This cover closes a micro servo's gear train and fixes the servo to a helicopter. X runs along it, Y across, Z along the output from the servo's base (mm).
- Fixing screws, up to 1.6, run along Y at X ±9.85, Z 13.8, with 9 N across each. The bay is 16.5 long between their posts and 8.5 wide.
- The lower housing meets it at Z 11 with a 15.04 × 7.04 rim, 0.5 high, open at the two screw corners.
- Thread-forming 1 mm screws rise to Z 14.9 at (-7.1, 3.1) and (7.1, -3.1).
- Gear pins, 0.8 diameter, end at Z 16.4 (X -4.05) and 18.85 (X 0). Their gears' wheels, up to 3.33 radius, end by Z 15.25; the pinions above, up to 1.35 radius, reach Z 15.4 and 17.15.
- Output at X 4.05: a grooved brass bush, 4.1 diameter, Z 17.55 to 19.25, takes 41 N sideways. Its groove, 3.7 diameter and 0.8 wide, lies right under a 5.1 flange, 0.5 thick, that rests on Z 19.25. A sector gear, 3.2 radius, Z 15.5 to 17, must stop each way against the sides of a 1.6 wide stop toward +X, at 78 mN m; its hub, 1.75 radius, and the stub of the moulding gate on it must pass the stop.
- A horn sweeps above Z 19.9.
- 200,000 a year.

The bush must neither loosen nor need a fitting step, so I mould the cover round it. Nylon fills its groove, and a 5.2 mm boss backs it inside. The material is unfilled PA6, tough enough for thin walls of 0.6 mm.

Only the output and the taller pin need height. An 8 mm tower and a 4.6 mm boss rise over them, while the rest of the face stays at Z 17. Posts of 2 mm hang from the roof to hold the pins' ends.

The stop is a rib joined to the end wall and the roof. Its load is about 78 / 2.65 = 29 N at the middle of its contact.

Ears 1.5 mm thick stand in the middle of the width, with 1.7 mm holes formed by slides that meet inside them. The shoulders slope into the ears at 21 degrees. Screw pilots of 0.8 mm give the 1 mm threads about 3.6 mm of nylon.

The part in build123d (millimetres):

```python
"""Top cover."""

import math
from build123d import *

UP = (Align.CENTER, Align.CENTER, Align.MIN)
DOWN = (Align.CENTER, Align.CENTER, Align.MAX)
SIDES = (1, -1)
LENGTH = 16.3
THICK = 8.3
CORNER = 0.9
UPPER_SEAM = 11
FACE = 17
EDGE = 0.2  # round on the outside edges
SEAM_BREAK = 0.1
DRAFT = 0.6
COVER_WALL = 0.6
INSIDE_ROUND = 0.25
SLIP_PLAY = 0.02
END_PLAY = 0.05  # between the turning pieces and at their ends
BORE_BREAK = 0.08  # lead-in of the bores under 2 mm
CENTRES = 4.05
OUTPUT = (CENTRES, 0)
SECOND_PIN = (0, 0)
FIRST_PIN = (-CENTRES, 0)
PIN_D = 0.8  # both pins stand fast in the lower housing and dowel the top cover; gears 1 and 3 turn on the first, 2 and 4 on the second
FIRST_PIN_FOOT, FIRST_PIN_L = 9.4, 7
SECOND_PIN_FOOT, SECOND_PIN_L = 8.85, 10
POST_D = 2
SHOULDER_X, SHOULDER_ANGLE = 6.3, 21
EAR_SPAN, EAR_THICK, EAR_CORNER = 22.8, 1.5, 0.6
EAR_HOLE, EAR_PITCH, EAR_HOLE_Z = 1.7, 19.7, 13.8
TOWER_D, TOWER_TOP = 8, 18.9
BOSS_D = 4.6
STEP_D, STEP_TOP = 6.8, 19.25
CAP_D, CAP_TOP = 1.7, 19.3
MARK_D, MARK_DEEP, PIP_D = 2, 0.2, 0.6
STOP_FROM, STOP_WIDE = 2.1, 1.6  # the rib that stops the output gear, measured from that gear's axis; the gear's hub and the stub of the gate on it pass clear
BUSH_BOSS_D = 5.2
SCREWS = [(-7.1, 3.1), (7.1, -3.1)]
SCREW_D = 1
SCREW_PITCH = 0.25
SCREW_PILOT = 0.8
SCREW_PILOT_DEEP = 4.6
SCREW_BOSS_D = 1.7
LEVELS = [(11.3, 0.6, 13.1), (12.1, 0.85, 14.2), (13.15, 0.95, 15.4), (14.25, 1, 17.15)]
OUTPUT_FOOT = 15.5
BUSH_D = 4.1
BUSH_GROOVE_D, BUSH_GROOVE_WIDE = 3.7, 0.8  # the cover is moulded into it
BUSH_FOOT = 17.55


def outline(inset=0.0):
    """The case's section, or one that lies inset within it."""
    with BuildSketch() as section:
        RectangleRounded(LENGTH - 2 * inset, THICK - 2 * inset, max(CORNER - inset, 0.35))
    return section.sketch


def screw_corners(radius):
    """A round of this radius about each case screw, filled out into its corner."""
    with BuildSketch() as corners:
        for x, y in SCREWS:
            with Locations((x + math.copysign(CORNER, x), y + math.copysign(CORNER, y))):
                RectangleRounded(2 * (radius + CORNER), 2 * (radius + CORNER), radius)
    return corners.sketch


def shoulders(top, knee):
    """What lies above the two slopes that run down into the ears."""
    with BuildSketch(Plane.XZ) as wedges:
        Polygon((knee, top), (EAR_SPAN, top - (EAR_SPAN - knee) * math.tan(math.radians(SHOULDER_ANGLE))), (EAR_SPAN, top), align=None)
        mirror(about=Plane.YZ)
    return wedges.sketch


def tower(inset=0.0):
    """The round over the output gear, and the narrower boss over the last pinion."""
    with BuildSketch() as section:
        with Locations(OUTPUT):
            Circle(TOWER_D / 2 - inset)
        with Locations(SECOND_PIN):
            Circle(BOSS_D / 2 - inset)
    return section.sketch


def gear_room():
    """The hollow of the top cover"""
    ceiling, tower_ceiling = FACE - COVER_WALL, TOWER_TOP - COVER_WALL
    with BuildPart() as room:
        extrude(Plane.XY.offset(UPPER_SEAM) * outline(COVER_WALL), ceiling - UPPER_SEAM, taper=DRAFT)
        extrude(shoulders(ceiling, SHOULDER_X - EDGE), THICK, both=True, mode=Mode.SUBTRACT)
        fillet([edge for face in room.faces() if face.normal_at().Z > 0.5 for edge in face.edges() if abs(edge.center().Y) > 1], INSIDE_ROUND)
        extrude(Plane.XY.offset(tower_ceiling) * tower(COVER_WALL), OUTPUT_FOOT - tower_ceiling)
        extrude(Plane.XY.offset(UPPER_SEAM) * screw_corners(SCREW_BOSS_D / 2), ceiling - UPPER_SEAM, taper=-DRAFT, mode=Mode.SUBTRACT)
        # Posts take the upper ends of the pins
        for centre, level, top in ((FIRST_PIN, LEVELS[2], FACE), (SECOND_PIN, LEVELS[3], TOWER_TOP)):
            with BuildSketch(Plane.XY.offset(level[2] + END_PLAY)):
                with Locations(centre):
                    Circle(POST_D / 2)
            extrude(amount=top - level[2], taper=-DRAFT, mode=Mode.SUBTRACT)
        # A boss wraps the bush, and a web ties it to the second pin's post
        with BuildSketch(Plane.XY.offset(BUSH_FOOT)):
            with Locations(OUTPUT):
                Circle(BUSH_BOSS_D / 2)
            Rectangle(CENTRES, COVER_WALL, align=(Align.MIN, Align.CENTER))
        extrude(amount=TOWER_TOP - BUSH_FOOT, mode=Mode.SUBTRACT)
        # The stop stands on the end wall, between the two ends of the output gear's sector
        with Locations((CENTRES + STOP_FROM, 0, OUTPUT_FOOT)):
            Box(TOWER_D / 2, STOP_WIDE, TOWER_TOP - OUTPUT_FOOT, align=(Align.MIN, Align.CENTER, Align.MIN), mode=Mode.SUBTRACT)
    return room.part


with BuildPart() as ears:
    with BuildSketch(Plane.XY.offset(UPPER_SEAM)):
        Rectangle(EAR_SPAN, EAR_THICK)
    extrude(amount=FACE - UPPER_SEAM - EDGE, taper=DRAFT)
    extrude(shoulders(FACE, SHOULDER_X), EAR_THICK, both=True, mode=Mode.SUBTRACT)
    rear, front = ears.edges().filter_by(Axis.Y).group_by(Axis.Z)[:2]
    fillet(rear + front, EAR_CORNER)
    with BuildSketch(Plane.XZ):
        with Locations(*[(side * EAR_PITCH / 2, EAR_HOLE_Z) for side in SIDES]):
            Circle(EAR_HOLE / 2)
    extrude(amount=EAR_THICK, both=True, mode=Mode.SUBTRACT)
    chamfer([edge for face in ears.faces() for wire in face.inner_wires() for edge in wire.edges()], SEAM_BREAK)

with BuildPart() as cover:
    extrude(Plane.XY.offset(UPPER_SEAM) * outline(), FACE - UPPER_SEAM, taper=DRAFT)
    extrude(shoulders(FACE, SHOULDER_X), THICK, both=True, mode=Mode.SUBTRACT)
    fillet([edge for face in cover.faces() if face.normal_at().Z > 0.5 for edge in face.edges() if abs(edge.center().Y) > 1], EDGE)
    add(ears.part)
    # Gear tower, the step under the bush and the cap over the second pin
    extrude(Plane.XY.offset(TOWER_TOP) * tower(), FACE - CORNER - EDGE - TOWER_TOP)
    fillet(cover.edges().group_by(Axis.Z)[-1], EDGE)
    for centre, d, top in ((OUTPUT, STEP_D, STEP_TOP), (SECOND_PIN, CAP_D, CAP_TOP)):
        with Locations((*centre, TOWER_TOP)):
            Cylinder(d / 2, top - TOWER_TOP, align=UP)
        fillet(cover.edges().group_by(Axis.Z)[-1], EDGE / 2)
    add(gear_room(), mode=Mode.SUBTRACT)
    # Ring mark over the first pin
    with BuildSketch(Plane.XY.offset(FACE)):
        with Locations(FIRST_PIN):
            Circle(MARK_D / 2)
            Circle(PIP_D / 2, mode=Mode.SUBTRACT)
    extrude(amount=-MARK_DEEP, mode=Mode.SUBTRACT)
    # Seat of the bush, sockets of the pins and pilots of the case screws
    with Locations((*OUTPUT, STEP_TOP)):
        Cylinder(BUSH_GROOVE_D / 2, BUSH_GROOVE_WIDE, align=DOWN, mode=Mode.SUBTRACT)
    with Locations((*OUTPUT, BUSH_FOOT)):
        Cylinder(BUSH_D / 2, STEP_TOP - BUSH_GROOVE_WIDE - BUSH_FOOT, align=UP, mode=Mode.SUBTRACT)
    for centre, level, end in ((FIRST_PIN, LEVELS[2], FIRST_PIN_FOOT + FIRST_PIN_L), (SECOND_PIN, LEVELS[3], SECOND_PIN_FOOT + SECOND_PIN_L)):
        with Locations(Pos(*centre, level[2] + END_PLAY) * Rot(X=180)):
            CounterSinkHole(PIN_D / 2, PIN_D / 2 + BORE_BREAK, end + END_PLAY - level[2], 90)
    with BuildSketch(Plane.XY.offset(UPPER_SEAM)):
        with Locations(*SCREWS):
            Circle(SCREW_PILOT / 2)
    extrude(amount=SCREW_PILOT_DEEP, taper=DRAFT, mode=Mode.SUBTRACT)
    with Locations(*[(*screw, UPPER_SEAM) for screw in SCREWS]):
        Cone(SCREW_D / 2, SCREW_PILOT / 2 - SLIP_PLAY, SCREW_PITCH, align=UP, mode=Mode.SUBTRACT)

result = cover.part
```
